A floor stand parks two tools of a pipe welding machine: a 63 kg trimmer and a 29 kg hot plate. This is its upright rear member. Sizes are in mm from the centre line (x) and the ground (z).

- Two level rest tubes, 45 diameter, end on its front face at x = ±330, z = 356. Each brings about 200 N.
- Two foot tubes, 45 diameter, end on it at x = ±365, z = 27.
- Two discs, 54 diameter and 8 thick, are welded to its rear face at the same points, and widen the edge that stands on the ground.
- Side plates, 4 thick, meet it at x = ±380, from z = 90 to 250.
- A heat shield, 632 wide, lies against its front from z = 470 upward.
- A round guard behind it is held by M8 screws at (±320, 280) and (0, 58). They pass through it into hexagon spacers, 13 across flats and 90 long, which stand on its front and carry a second guard.
- The hot plate, up to 280 °C, hangs 35 in front.
- Uneven ground, rain; 150 a year.

Everything meets this member on a flat face, so it is a flat frame, laser cut from 5 mm S355 and welded to tubes and sides.

A large opening, 434 mm high and about 600 mm wide, takes out roughly 10 kg. What remains is placed where the neighbours need it. At the rest tubes the side strip is 89 mm wide, and the tube's whole end lies on metal, 7 mm from the opening. The lower strip carries the bottom guard screw, and the upper one backs the heat shield.

The plate reaches the ground only at two round feet of 27 mm radius, 730 mm apart; between them its edge is 15 mm up, so small stones don't rock it. Three 9 mm holes pass the guard's screws. Each upper corner ends in an eye with a 42 mm hole.

Powder coating follows welding.

The part in OpenSCAD (millimetres):

```openscad
// Stand back, drawn lying flat: y is the height above the ground, and z = 0 is the rear face.

$fn = 96;

STAND_X = 390;
STAND_TOP = 557;
STAND_SILL = 15;
STAND_T = 5;
EYE_X = 360;
EYE_Z = 545;
EYE_R = STAND_X - EYE_X;
EYE_HOLE_R = 21;
EYE_FILLET = 15;
FOOT_X = 365;
FOOT_R = 27;
WINDOW_R = 20;
GUARD_POSTS = [[-320, 280], [320, 280], [0, 58]];
GUARD_HOLE_D = 9;
eps = 0.01;


// The concave fillet between the top edge and the right eye.
module eye_fillet() {
    eye = [EYE_X, EYE_Z];
    reach = EYE_R + EYE_FILLET;
    rise = STAND_TOP + EYE_FILLET - EYE_Z;
    centre = eye + [-sqrt(reach * reach - rise * rise), rise];
    difference() {
        polygon([
            [centre[0], EYE_Z],
            [centre[0], STAND_TOP],
            eye + (centre - eye) * EYE_R / reach,
            eye
        ]);
        translate(centre) circle(EYE_FILLET);
    }
}


module window() {
    offset(r = WINDOW_R) offset(delta = -WINDOW_R)
        polygon([[-288, 83], [288, 83], [308, 517], [-308, 517]]);
}


// The plate's outline, with its eyes, feet and opening.
module stand_plate() {
    difference() {
        union() {
            polygon([
                [-STAND_X, STAND_SILL], [STAND_X, STAND_SILL],
                [STAND_X, EYE_Z], [EYE_X, STAND_TOP],
                [-EYE_X, STAND_TOP], [-STAND_X, EYE_Z]
            ]);
            for (side = [-1, 1]) {
                translate([side * EYE_X, EYE_Z]) circle(EYE_R);
                translate([side * FOOT_X, FOOT_R]) circle(FOOT_R);
            }
            eye_fillet();
            mirror([1, 0]) eye_fillet();
        }
        for (side = [-1, 1])
            translate([side * EYE_X, EYE_Z]) circle(EYE_HOLE_R);
        window();
    }
}


difference() {
    linear_extrude(STAND_T) stand_plate();
    for (p = GUARD_POSTS)
        translate([p[0], p[1], -eps])
            cylinder(d = GUARD_HOLE_D, h = STAND_T + 2 * eps);
}
```
